On the right side of a robot's head three thin shells meet. This cover hides the joint, looks like an ear pod, and holds the rear shell on.
- Origin: the head's upright middle plane, at the pod's centre both in height and from front to rear; x outwards, y rearwards.
- The head's side lies at x 124 there and curves away: about 117 at y ±43, and 111 some 54 mm lower. Its full surface comes as CAD data.
- Two M3 × 16 cap screws at y 13, 18 above and below centre, run inwards along x. They go through the rear shell into threads that begin at x 118 and are 4 deep.
- Visible size: about 85 × 110 mm, standing out no more than 25.
- White, smooth, light, as the head is carried by a small motor. Indoors.
- 100 a year.

The pod has a domed outside and a rim that must follow a doubly curved head. At a hundred a year I print it in PA12 powder, fill it and paint it white. No tool is needed, and the inside can be hollow.

- Shape: a flat dome about 86 wide and 110 high, leaning 7°.
- The wall is 2.2 mm, to keep the head light.
- The inner edge and the screw posts are cut to the head's own surface, offset by 0.4 mm for paint, so both seat together when the screws pull the ear in.
- Two solid posts, 10 mm across, run from the dome to the head. The screws squeeze these posts, not the thin wall.
- The screw heads sit at x 130 in 6.4 mm bores. From there a 16 mm screw reaches x 114, the full depth of the thread.

The bores stay visible from the side. I accept that, since the ear then comes off with one hex key.

CAD program (build123d, mm):

```python
"""Ear right. z is the height above the floor, and the ear lies at -x: the brief's origin is at z = 1334, and its x outwards is -x here."""

import math
from functools import cache
from itertools import accumulate
from build123d import *

BOTH = (1, -1)
PRINT_WALL = 2.2
SEAM = 0.4
HEAD = ((1214, 44, 64, 54, 2), (1224, 63, 82, 72, 2), (1240, 82, 98, 89, 2), (1257, 97, 109, 102, 2), (1280, 111, 118, 113, 2.1), (1305, 120, 122, 120, 2.1),
        (1335, 124, 123, 122, 2.1), (1365, 125, 122, 122, 2.1), (1400, 122, 117, 117, 2.1), (1435, 109, 104, 104, 2), (1470, 80, 76, 76, 2), (1490, 47, 45, 45, 2),
        (1498, 21, 20, 20, 2), (1500, 6, 6, 6, 2))
NOSE = (1314, 6, 26, 20)  # height, rise, half width, half height
EAR_Z, EAR_LEAN = 1334, 7
EAR = ((100, 43, 54, 54, 2), (120, 43, 55, 55, 2), (131, 39, 51, 51, 2), (138, 29, 39, 39, 2), (141, 8, 10, 10, 2))  # along x
CLEAR = {2: 2.4, 2.5: 2.9, 3: 3.4, 4: 4.5, 5: 5.5, 6: 6.6}
EAR_BOLTS = [(13, EAR_Z + j * 18) for j in BOTH]
EAR_BOLT_X = 130


def facing(way, *points):
    """Places whose +z points that way."""
    return [Location(Plane(origin=p, z_dir=way)) for p in points]


def within(frames, places):
    return [frame * place for frame in frames for place in places]


def holes(places, d, depth):
    """Holes from each place along its -z."""
    with Locations(*places):
        Cylinder(d / 2, depth, align=(Align.CENTER, Align.CENTER, Align.MAX), mode=Mode.SUBTRACT)


def pegs(places, d, height, mode=Mode.ADD):
    """Round bosses from each place along its +z."""
    with Locations(*places):
        Cylinder(d / 2, height, align=(Align.CENTER, Align.CENTER, Align.MIN), mode=mode)


@cache
def smooth(rows, count):
    """So many rows at even steps, on curves through the given ones that never overshoot them."""
    rows = [(*r, 0)[:6] for r in rows]
    steps = [math.hypot(b[0] - a[0], max(abs(v - u) for u, v in zip(a[1:4], b[1:4]))) for a, b in zip(rows, rows[1:])]
    rates = [[(v - u) / h for u, v in zip(a, b)] for a, b, h in zip(rows, rows[1:], steps)]
    slopes = [rates[0], *([2 * p * q / (p + q) if p * q > 0 else 0 for p, q in zip(a, b)] for a, b in zip(rates, rates[1:])), rates[-1]]
    starts, out = [0, *accumulate(steps)], []
    for s in (starts[-1] * i / (count - 1) for i in range(count)):
        k = min(sum(s >= start for start in starts[1:]), len(steps) - 1)
        t, h = (s - starts[k]) / steps[k], steps[k]
        out.append([(1 + 2 * t) * (1 - t) ** 2 * a + t * (1 - t) ** 2 * h * p + t * t * (3 - 2 * t) * b + t * t * (t - 1) * h * q
                    for a, b, p, q in zip(rows[k], rows[k + 1], slopes[k], slopes[k + 1])])
    return out


def skin_point(row, angle, nose=None):
    """The point of a row's section at this angle from +x."""
    z, half, front, back, n, middle = row
    c, s = math.cos(math.radians(angle)), math.sin(math.radians(angle))
    full = (abs(c) ** n + abs(s) ** n) ** (-1 / n)
    x, y = half * full * c, (back if s > 0 else front) * full * s
    if nose and s < 0:
        y -= nose[1] * math.exp(-((x / nose[2]) ** 2) - ((z - nose[0]) / nose[3]) ** 2)
    return Vector(middle + x, y, z)


@cache
def body(rows, inset=0.0, count=16, around=24, nose=None):
    """A smooth solid lofted through the rows, less inset all round."""
    grid = [[skin_point(row, 45 + 360 * k / around, nose) for k in range(around)] for row in smooth(rows, count)]
    sections = []
    for ring, below, above in zip(grid, grid[:1] + grid, grid[1:] + grid[-1:]):
        points = [p - (ring[(k + 1) % around] - ring[k - 1]).cross(above[k] - below[k]).normalized() * inset for k, p in enumerate(ring)]
        if ring is below or ring is above:
            points = [Vector(p.X, p.Y, sum(q.Z for q in points) / around) for p in points]
        sections.append(Wire([Edge.make_spline(points, periodic=True, parameters=list(range(around + 1)))]))
    return Solid.make_loft(sections)


def ear_bolts(side):
    return facing((side, 0, 0), *((side * EAR_BOLT_X, y, z) for y, z in EAR_BOLTS))


def head_body(inset):
    return body(HEAD, inset, 26, 40, NOSE)


@cache
def make_ear_left():
    pod = Pos(125, 0, EAR_Z) * Rot(0, EAR_LEAN, 0) * Pos(-125, 0, 0) * Location(Plane.YZ)
    with BuildPart() as p:
        add(pod * body(EAR, 0, 10, 16))
        with BuildPart(mode=Mode.SUBTRACT):
            add(pod * body(EAR, PRINT_WALL, 10, 16))
            pegs(within(ear_bolts(1), [Pos(0, 0, -20)]), 10, 40, Mode.SUBTRACT)
        add(head_body(-SEAM), mode=Mode.SUBTRACT)
        split(bisect_by=Plane.YZ.offset(106), keep=Keep.TOP)
        holes(ear_bolts(1), CLEAR[3], 15)
        pegs(ear_bolts(1), 6.4, 20, Mode.SUBTRACT)
    return p.part


piece = make_ear_left()

with BuildPart() as p:
    add(mirror(piece, about=Plane.YZ, mode=Mode.PRIVATE))

result = p.part
```
